- This is the deck of a one-unit rack shelf. Routers and switches slide onto it from the front and must not slide off the back.
- Datum: middle of the deck's underside; x across, y forward, z up (mm).
- It rests on two 2 mm steel side flanges, at x ±202.5 to ±218.9, y -125 to 113, and is joined to them for good. Each flange has 3.3 mm locating holes at y ±100, x 208 from the centreline.
- Upright side walls stand at x ±220.5, with a 1.6 mm inside radius at their foot.
- The panel's front face is at y 125; the side walls end at y -125.
- The unit below starts at z -12. Nothing may sag into it.
- Load: 147 N, spread evenly.
- At least 8% of the area is open for air.
- Hands and cables touch the front and rear edges.
- Mass: 1 kg at most.
- Yearly number: 20,000, indoors.

Sag decides the shape. Between the flanges the deck spans 405 mm, and a flat 1 mm sheet would sag 29 mm where only 12 are free. A flat 1.5 mm sheet would stay clear but weigh 1.16 kg.

So I use 1 mm HC340LA steel and fold the front and rear edges into 10 mm lips that act as beams. Each sags about 0.8 mm under half the load. The rear lip turns up to stop equipment, and the front one down to let it in. Open hems, 6 mm long, stiffen the lips and round the edges for hands. The tray weighs 0.87 kg.

Forty slots of 35 x 8 mm open over 9% of it. At 45 degrees they leave 20 mm of sheet between neighbours.

The deck is 437 mm wide, so it clears the walls' inside radius by 0.4 mm. Four pegs, 3 mm across, are half-sheared from the deck to locate it for spot welding. At this number a progressive die makes it all from coil.

CAD program (CadQuery, mm):

```python
"""Tray. Origin: the middle of the deck's underside."""

import cadquery as cq

DEPTH = 250
INSIDE_W = 441
BEND_R = 1.6  # inside, all folds
CORNER_R = 1  # on all blanks: sharp punch corners would chip
TRAY_T = 1
LIP_H = 10  # both lips
HEM_L, HEM_R = 6, 0.8  # an open hem on the inner side stiffens each lip and rounds it for hands and cables
TRAY_GAP = 2  # to each web: the deck's edge clears the brackets' inside radius
VENT_L, VENT_W, VENT_ANGLE = 35, 8, -45
VENT_PITCH, VENT_COLUMNS, VENT_ROWS = 40, 10, 2
VENT_FIELD_Y = 65  # middle of the front field; the rear one lies opposite
PEG_D = 3  # half-sheared pits in the deck
PEG_H = 0.6  # the peg under each pit locates the tray for welding
PEG_X, PEG_Y = 208, 100
TRAY_W = INSIDE_W - 2 * TRAY_GAP
LIP_FOLD = BEND_R + TRAY_T  # outside radius of the tray's folds
LIP_FOLD_Y = DEPTH / 2 - LIP_FOLD
HEM_FOLD = HEM_R + TRAY_T  # outside radius of the hems

lip_y = -DEPTH / 2
hem_y = lip_y + 2 * HEM_FOLD
hem_z = LIP_H - HEM_FOLD
hem_end_z = LIP_H - HEM_L

# Half of the deck with its lip, hemmed toward the deck
half = (
    cq.Workplane("YZ")
    .moveTo(0, 0)
    .lineTo(-LIP_FOLD_Y, 0)
    .tangentArcPoint((lip_y, LIP_FOLD), relative=False)
    .lineTo(lip_y, hem_z)
    .tangentArcPoint((hem_y, hem_z), relative=False)
    .lineTo(hem_y, hem_end_z)
    .lineTo(hem_y - TRAY_T, hem_end_z)
    .lineTo(hem_y - TRAY_T, hem_z)
    .tangentArcPoint((lip_y + TRAY_T, hem_z), relative=False)
    .lineTo(lip_y + TRAY_T, LIP_FOLD)
    .tangentArcPoint((-LIP_FOLD_Y, TRAY_T), relative=False)
    .lineTo(0, TRAY_T)
    .close()
    .extrude(TRAY_W / 2, both=True)
    .edges("|Y").edges(">Z")
    .fillet(CORNER_R)
)

# One lip is folded up and the other down
tray = half.union(half.rotate((0, 0, TRAY_T / 2), (1, 0, TRAY_T / 2), 180))

# Two fields of vent slots
for y in (-VENT_FIELD_Y, VENT_FIELD_Y):
    tray = tray.cut(
        cq.Workplane("XY", origin=(0, y, 0))
        .rarray(VENT_PITCH, VENT_PITCH, VENT_COLUMNS, VENT_ROWS)
        .slot2D(VENT_L, VENT_W, VENT_ANGLE)
        .extrude(TRAY_T)
    )

# Locating pegs and their pits
pegs = (
    cq.Workplane("XY")
    .rarray(2 * PEG_X, 2 * PEG_Y, 2, 2)
    .circle(PEG_D / 2)
    .extrude(-PEG_H)
)
tray = tray.union(pegs).cut(pegs.translate((0, 0, TRAY_T)))

result = tray
```
